Behind the lens of a tilting drone camera, this half of the case carries the servo that tilts it. Its datum is the middle of the tilt axis: x along the axis, y up, z forward. It meets the front half, 25.2 x 19 mm, at z 0, with 1.4 x 5 mm screws driven from behind at (-6.6, ±6.2) into bosses that start there. The servo is 14.5 x 8.2 x 16 mm and fills x -3.7 to 10.8, y ±4.1 and z 4 to -12; its reaction of up to 18 mN m must be held without play. Journals 5.2 mm across enter from both sides. The head turns through 90 degrees between cheeks at x ±13, in front of a fixed bar 14.7 mm behind the axis. It is used outdoors in dry weather, and 200,000 are built a year.

The bar sets the shape. The servo already reaches 12 mm behind the axis, so the case ends at 13.3 mm and its back narrows to ±5.6 mm in height. The corners then sweep √(13.3² + 5.6²) = 14.4 mm and pass the bar by 0.3 mm. A full-height back would hit it.

The part is moulded in ABS with 1 mm walls. Half of each journal bore lies in the joint face, so the mould needs no slides.

The servo rests on a pad at its back and is cemented there, which takes out the play; ribs above, below and at one end place it. At 18 mN m, ribs that run 10 mm along the servo would carry only about 2 N.

The screw heads sit in bays that open at the top and bottom of the case and reach forward to z -1.2. A 5 mm screw therefore gets 3.8 mm past the joint.

CAD program (build123d, mm):

```python
"""Camera rear."""

import math
from build123d import *

DRAFT = 1.0  # degrees
FINE_DRAFT = 0.6  # on ribs, posts and bores
PLAY = 0.1  # between moulded pieces
BOND = 0.05  # glue line
ST14 = dict(pilot=1.1, boss=3.0, clear=1.6, sink=2.9)
HEAD_X, HEAD_Z, HEAD_FRONT, HEAD_BACK = 12.6, 9.5, 12.6, 13.3
HEAD_SCREW = (-6.6, 6.2)
SERVO = (14.5, 16, 8.2)
SERVO_AXIS = 4
SERVO_FACE = 10.8
JOURNAL_D = 5.2


def tan(degrees):
    return math.tan(math.radians(degrees))


def rect(x0, x1, y0, y1):
    return [(x0, y0), (x1, y0), (x1, y1), (x0, y1)]


def around(x, y, w, d):
    return rect(x - w / 2, x + w / 2, y - d / 2, y + d / 2)


def inset(points, by):
    """An anticlockwise outline moved inward, by one amount or by one for each edge."""
    by = by if isinstance(by, list) else [by] * len(points)
    ways = [(Vector(*b) - Vector(*a)).normalized() for a, b in zip(points, points[1:] + points[:1])]
    moved = []
    for k, (x, y) in enumerate(points):
        u, v = ways[k - 1], ways[k]
        turn = u.X * v.Y - u.Y * v.X
        moved.append((x + (by[k - 1] * v.X - by[k] * u.X) / turn, y + (by[k - 1] * v.Y - by[k] * u.Y) / turn))
    return moved


def rim(points, z, r=0):
    """An outline at height z, its corners rounded to r."""
    corners = [Vector(x, y, z) for x, y in points]
    if not r:
        return Wire.make_polygon(corners)
    arcs = []
    for before, corner, after in zip(corners[-1:] + corners, corners, corners[1:] + corners[:1]):
        u, v = (before - corner).normalized(), (after - corner).normalized()
        cut = r / tan(u.get_angle(v) / 2)
        arcs.append((corner + u * cut, -u, corner + v * cut))
    return Wire([edge for arc, following in zip(arcs, arcs[1:] + arcs[:1]) for edge in (Edge.make_tangent_arc(*arc), Edge.make_line(arc[2], following[0]))])


def ruled(*rims):
    """A solid through outlines of like corners, straight from each to the next."""
    sides = [Face.make_surface_from_curves(*edges) for low, high in zip(rims, rims[1:]) for edges in zip(low.edges(), high.edges())]
    return Solid(Shell([Face(rims[0]), *sides, Face(rims[-1])]))


def drafted(points, root, tip, lean=DRAFT, r=0):
    """An outline at height root, raised or sunk to tip, narrowing by its draft."""
    narrow = abs(tip - root) * tan(lean)
    return Solid.make_loft([rim(points, root, r), rim(inset(points, narrow), tip, r and max(r - narrow, 0.2))], ruled=True)


def peg(x, y, root, tip, d, lean=FINE_DRAFT, at_tip=False):
    """A round boss, post or cored hole of diameter d at its root, or at its tip."""
    narrow, plane = abs(tip - root) * tan(lean), Plane((x, y, root), z_dir=(0, 0, tip - root))
    r = d / 2 + narrow * at_tip
    return Solid.make_cone(r, r - narrow, abs(tip - root), plane) if lean else Solid.make_cylinder(r, abs(tip - root), plane)


def head_half(way, wall=0.0):
    """The front (1) or rear (-1) half of the camera's case."""
    ring = lambda z, less, top, bottom: rim(rect(less + wall - HEAD_X, HEAD_X - less - wall, wall - bottom, top - wall), z, 1.8 - wall)
    start = ring(-way * bool(wall), 0, HEAD_Z, HEAD_Z)
    if way > 0:
        return ruled(start, ring(HEAD_FRONT - 3 - wall / 3, 0.35, HEAD_Z - 0.4, HEAD_Z - 0.4), ring(HEAD_FRONT - wall, 0.7, HEAD_Z - 1.1, HEAD_Z - 2.6))
    return ruled(start, ring(wall / 3 - 6, 0.1, HEAD_Z - 0.2, HEAD_Z - 0.2), ring(wall - HEAD_BACK, 0.25, 5.6, 5.6))


def journal_bore():
    return Solid.make_cylinder(JOURNAL_D / 2 + PLAY, 2 * HEAD_X + 2, Plane((-HEAD_X - 1, 0, 0), z_dir=(1, 0, 0)))


def head_screws():
    return [(HEAD_SCREW[0], side * HEAD_SCREW[1]) for side in (1, -1)]


def screw_bay(x, y, grow=0.0, top=-1.2):
    """The recess for a screw's head, open to the top or bottom of the case."""
    return drafted(around(x, y * 1.5, ST14["sink"] + 0.3 + 2 * grow, abs(y) + ST14["sink"] + 0.3 + 2 * grow), -HEAD_BACK - 1, top, FINE_DRAFT, 1.2 + grow)


back = 1 - HEAD_BACK
with BuildPart() as rear:
    add(head_half(-1))
    add([head_half(-1, 1.0), journal_bore()], mode=Mode.SUBTRACT)
    add([screw_bay(x, y, 1.1, 0) & head_half(-1, 0.4) for x, y in head_screws()])
    # ribs round the servo, and the pad that it is cemented on
    add(drafted(around(SERVO_FACE - SERVO[0] / 2, 0, SERVO[0] - 3, SERVO[2] - 3), back - 0.3, SERVO_AXIS - SERVO[1] - BOND))
    add([drafted(around(x, side * (SERVO[2] / 2 + 3.05), 1.3, 6), back, -2, FINE_DRAFT) & head_half(-1, 0.4) for x in (0, 8) for side in (1, -1)])
    add(drafted(around(SERVO_FACE - SERVO[0] - 0.65, 0, 1.2, 3), back - 0.3, -7, FINE_DRAFT))
    add([screw_bay(x, y) for x, y in head_screws()], mode=Mode.SUBTRACT)
    add([peg(x, y, 1, -2, ST14["clear"], 0) for x, y in head_screws()], mode=Mode.SUBTRACT)

result = rear.part
```
